- Hangs under a platform and holds the linear guide of a probe that presses on an aircraft's skin.
- Datum: the probe's axis at the platform's underside, z up.
- Platform: countersunk M3 screws come down at (21, 5) and (32, 1).
- Guide block: size 7, 30.8 long and 17 wide, mounting face at x 12, centre at z −68. Its M2 threads lie at y ±6, z −61.5 and −74.5.
- The probe moves up and down along z. Its rail and stem fill the space between x −4 and 12.
- Dragging the probe gives 4 N along x at the skin, up to 156 below the platform.
- Stay above z −100, and within y ±12, clear of the probe's leads.
- Just one is made a year.

The guide must hang parallel to the probe's axis, so mounting face and top face come from one piece of 6061, milled lying down. A bent sheet would save little on a single piece, and its corner would be less square.

The web is 4 mm thick, 22 wide and 93 long. It reaches 9.6 mm below the guide block, so the whole block has backing. Four 2.4 mm holes let M2 screws through from behind.

At the top the section thickens to a head 26 mm long and 15 mm deep. It reaches out to x 38 and gives the two M3 threads 8 mm of depth.

Dragging bends the web most just under the head: 4 × 141 / 59 = 10 MPa.

The model, in CadQuery:

```python
"""Guide bracket."""

import math
import cadquery as cq

BOTH = (-1, 1)
DRILL_POINT = 140

M3, M3_CORE = 3, 2.5  # tap drill
M2_CLEAR = 2.4

PROBE_UP = 15
PROBE_DOWN = 23
SCREW_Z = 111
BEAM_Z = (-7, 17)
BEAM_TOP = SCREW_Z + BEAM_Z[1]
RAIL7 = dict(block=(30.8, 17, 8), holes=(13, 12))  # size 7
PLATE_T = 5
CYLINDER_Z = BEAM_TOP + PLATE_T
STEM_SIDE = 8
PROBE_RAIL_Z = 34
PROBE_RAIL_L = 70
PROBE_BLOCK_Z = PROBE_RAIL_Z + (PROBE_RAIL_L + PROBE_UP - PROBE_DOWN) / 2
HANGER_X = STEM_SIDE / 2 + RAIL7["block"][2]
HANGER_T, HANGER_HALF, HANGER_L, HANGER_HEAD = 4, 11, 93, (38, 15)
HANGER_SCREWS = [(21, 5), (32, 1)]
HANGER_SCREW_DEPTH = 10  # at the full diameter
HANGER_SCREW_TAPPED = 8  # depth of a thread that ends before the hole does
PROBE_BLOCK_SCREWS = [(i * RAIL7["holes"][1] / 2, PROBE_BLOCK_Z + j * RAIL7["holes"][0] / 2) for i in BOTH for j in BOTH]


def tapped_hole(d, core, depth, tapped):
    """A tapped blind hole, going down from z = 0."""
    tip = depth + core / 2 / math.tan(math.radians(DRILL_POINT / 2))
    return (
        cq.Workplane("XZ")
        .polyline([(0, 0), (d / 2, 0), (d / 2, -tapped), (core / 2, -tapped), (core / 2, -depth), (0, -tip)])
        .close()
        .revolve(360, (0, 0), (0, 1))
    )


bracket = (
    cq.Workplane("XZ")
    .moveTo(HANGER_X, 0)
    .lineTo(HANGER_HEAD[0], 0)
    .lineTo(HANGER_HEAD[0], -HANGER_HEAD[1])
    .lineTo(HANGER_X + HANGER_T, -HANGER_HEAD[1])
    .lineTo(HANGER_X + HANGER_T, -HANGER_L)
    .lineTo(HANGER_X, -HANGER_L)
    .close()
    .extrude(HANGER_HALF, both=True)
)

# Platform screws
screw_hole = tapped_hole(M3, M3_CORE, HANGER_SCREW_DEPTH, HANGER_SCREW_TAPPED)
for x, y in HANGER_SCREWS:
    bracket = bracket.cut(screw_hole.translate((x, y, 0)))

# Block screws
block_holes = (
    cq.Workplane("YZ", origin=(HANGER_X, 0, 0))
    .pushPoints([(y, z - CYLINDER_Z) for y, z in PROBE_BLOCK_SCREWS])
    .circle(M2_CLEAR / 2)
    .extrude(HANGER_T)
)
bracket = bracket.cut(block_holes)

result = bracket
```
